One of these stands on each end of a motor's stator core, keeps the coils off the steel and holds a circuit board or, at the other end, clocks a bracket. From the core's middle plane, the end face is at 12 mm, with 18 teeth 5 mm wide (one at 0°) between radii 22.9 and 36.5 mm; slot papers stand out to 12.5, a carrier flange 42.6 mm across reaches 15 at one end, and the board rests at 15.4 and is located by 1.9 mm holes (bracket 2.2) at radius 22.5 mm and 100, 220 and 340°, which must engage before wire ends that reach 17.2. Each tooth gets two layers of 0.85 mm wire from radius 23.9 outward, and wires cross to the inside at -10, 110 and 230°. A cover with a 77 mm bore turns round it; the copper reaches 130 °C, and 40,000 are needed a year.

The part must insulate, stand 130 °C and resist the pull of the wire, so it is glass-filled nylon, moulded in one piece. All its detail faces one way, and the mould's other half is flat. Upright pegs, walls and openings would drag in the mould, so pegs and walls thin by 0.5° a side from the foot up, which leaves the pegs 1.52 mm at the tip, and the bore and slot openings widen as much away from the core.

A 1.2 mm plate follows the teeth. Its edges are rounded to 0.7 mm where the wire bends over them, to spare the enamel. The slot openings fit round the ends of the papers, which locate the frame.

Walls 2.2 mm high inside and outside the coils stop the turns from sliding off. The two wire layers end just below their tops, so the same walls carry the board at 15.4 mm. The inner wall has three notches, 4.4 mm wide, for the crossing wires. The 43.2 mm bore clears the carrier's flange.

Three pegs, 1.6 mm thick at the foot and 4.5 mm high, end at 19.9 mm. They enter the board 2.7 mm before the wire ends do.

The part in build123d (millimetres):

```python
"""Winding frame."""

import math
from build123d import *

LEAD_IN = 0.4
DRAFT = 0.5  # a side, for the mould; sizes hold at the core's face, and a peg's at its foot
SHEETS, SHEET_T = 48, 0.5
STACK_Z = SHEETS * SHEET_T / 2
CORE_D = 76  # the steel core's outside diameter
TEETH, TOOTH_W = 18, 5
TOOTH_PITCH = 360 / TEETH
SLOT_FLOOR_R, SHOE_R = 22.9, 36.5
SLOT_CORNER_R = 0.3
LINER_MOUTH_W = 4.8
FRAME_BORE, FRAME_D, FRAME_T, FRAME_EDGE_R = 43.2, 74.6, 1.2, 0.7
FRAME_Z = STACK_Z + FRAME_T
CHEEK_Z, CHEEK_W, INNER_CHEEK_R = FRAME_Z + 2.2, 7.6, 22.5  # walls that keep the coil ends in and carry the stator board
NOTCH_W, PEG_FOOT = 4.4, (1.4, 3)
PEG_D, PEG_R, PEG_H, PEG_ANGLES = 1.6, 22.5, 4.5, (100, 220, 340)  # they enter the board before any wire end does
WIRE_D = 0.85
FIRST_TURN_R = 23.9
GROUP = 3  # three neighbouring teeth are one phase, and so are the three opposite
PHASE_ANGLES = {"U": -60, "V": 180, "W": 60}  # each phase's first tooth


def tan(degrees):
    return math.tan(math.radians(degrees))


def polar(radius, degrees):
    return radius * math.cos(math.radians(degrees)), radius * math.sin(math.radians(degrees))


def turned(point, degrees):
    """A point of the xy plane, turned about the origin."""
    return tuple(Vector(*point).rotate(Axis.Z, degrees))[:2]


def slot_outline(inset, mouth):
    """A stator slot on +x, drawn inset from the steel all round, with a mouth of that width that runs out past the core."""
    half = TOOTH_PITCH / 2
    side, shoe, floor = TOOTH_W / 2 + inset, SHOE_R - inset, SLOT_FLOOR_R + inset
    cos = math.cos(math.radians(half))
    points = [(floor, floor * tan(half) - side / cos), turned((shoe, -side), half), (shoe / cos - mouth / 2 * tan(half), mouth / 2), (CORE_D / 2 + 1, mouth / 2)]
    return [(x, -y) for x, y in points] + points[::-1]


def slot_angles():
    return [(k + 0.5) * TOOTH_PITCH for k in range(TEETH)]


def thin_upward(piece):
    """Gives the upright faces of the piece being built their draft, away from the core."""
    draft(piece.faces().filter_by(Axis.Z, reverse=True), Plane.XY.offset(STACK_Z), DRAFT)


wound_from, wound_to = FIRST_TURN_R - WIRE_D / 2, SHOE_R - SLOT_CORNER_R
with BuildPart() as rounding:  # what is taken off a tooth's edges for the wire to bend over
    with BuildSketch(Plane.YZ.offset(wound_from)):
        with Locations((0, FRAME_Z)):
            Rectangle(TOOTH_W + FRAME_EDGE_R, 2 * FRAME_EDGE_R)
        with Locations((0, STACK_Z)):
            RectangleRounded(TOOTH_W + 0.02, 2 * FRAME_T + 0.02, FRAME_EDGE_R, mode=Mode.SUBTRACT)
    extrude(amount=wound_to - wound_from)
with BuildPart() as inner_cheek:  # a disc until the bore is cut, notched where the crossovers pass
    with BuildSketch(Plane.XY.offset(FRAME_Z)):
        Circle(INNER_CHEEK_R)
        with PolarLocations(wound_from - 0.1, len(PEG_ANGLES), PEG_ANGLES[0]):
            Rectangle(*PEG_FOOT, align=(Align.MAX, Align.CENTER))
        with PolarLocations(INNER_CHEEK_R, len(PHASE_ANGLES), PHASE_ANGLES["U"] + (GROUP - 0.5) * TOOTH_PITCH):
            Rectangle(NOTCH_W, NOTCH_W, mode=Mode.SUBTRACT)
    extrude(amount=CHEEK_Z - FRAME_Z)
    thin_upward(inner_cheek)
with BuildPart() as outer_cheek:  # one tooth's
    with BuildSketch(Plane.XY.offset(FRAME_Z)):
        with Locations((SHOE_R, 0)):
            Rectangle(FRAME_D / 2 - SHOE_R, CHEEK_W, align=(Align.MIN, Align.CENTER))
    extrude(amount=CHEEK_Z - FRAME_Z)
    thin_upward(outer_cheek)
with BuildPart() as frame:
    with BuildSketch(Plane.XY.offset(STACK_Z)):
        RegularPolygon(FRAME_D / 2, TEETH, major_radius=False, rotation=TOOTH_PITCH / 2)
        for angle in slot_angles():
            with BuildLine():
                FilletPolyline(*[turned(p, angle) for p in slot_outline(0, LINER_MOUTH_W)], radius=SLOT_CORNER_R, close=True)
            make_face(mode=Mode.SUBTRACT)
    extrude(amount=FRAME_T)
    thin_upward(frame)
    with PolarLocations(0, TEETH):
        add(rounding.part, mode=Mode.SUBTRACT)
    with PolarLocations(0, TEETH):
        add(outer_cheek.part)
    add(inner_cheek.part)
    with Locations((0, 0, STACK_Z)):  # the bore, through plate and inner cheek
        Cone(FRAME_BORE / 2, FRAME_BORE / 2 + (CHEEK_Z - STACK_Z) * tan(DRAFT), CHEEK_Z - STACK_Z, align=(Align.CENTER, Align.CENTER, Align.MIN), mode=Mode.SUBTRACT)
    with Locations(*[(*polar(PEG_R, a), CHEEK_Z) for a in PEG_ANGLES]):
        Cone(PEG_D / 2, PEG_D / 2 - PEG_H * tan(DRAFT), PEG_H, align=(Align.CENTER, Align.CENTER, Align.MIN))
    chamfer(frame.edges().group_by(Axis.Z)[-1], LEAD_IN)

result = frame.part
```
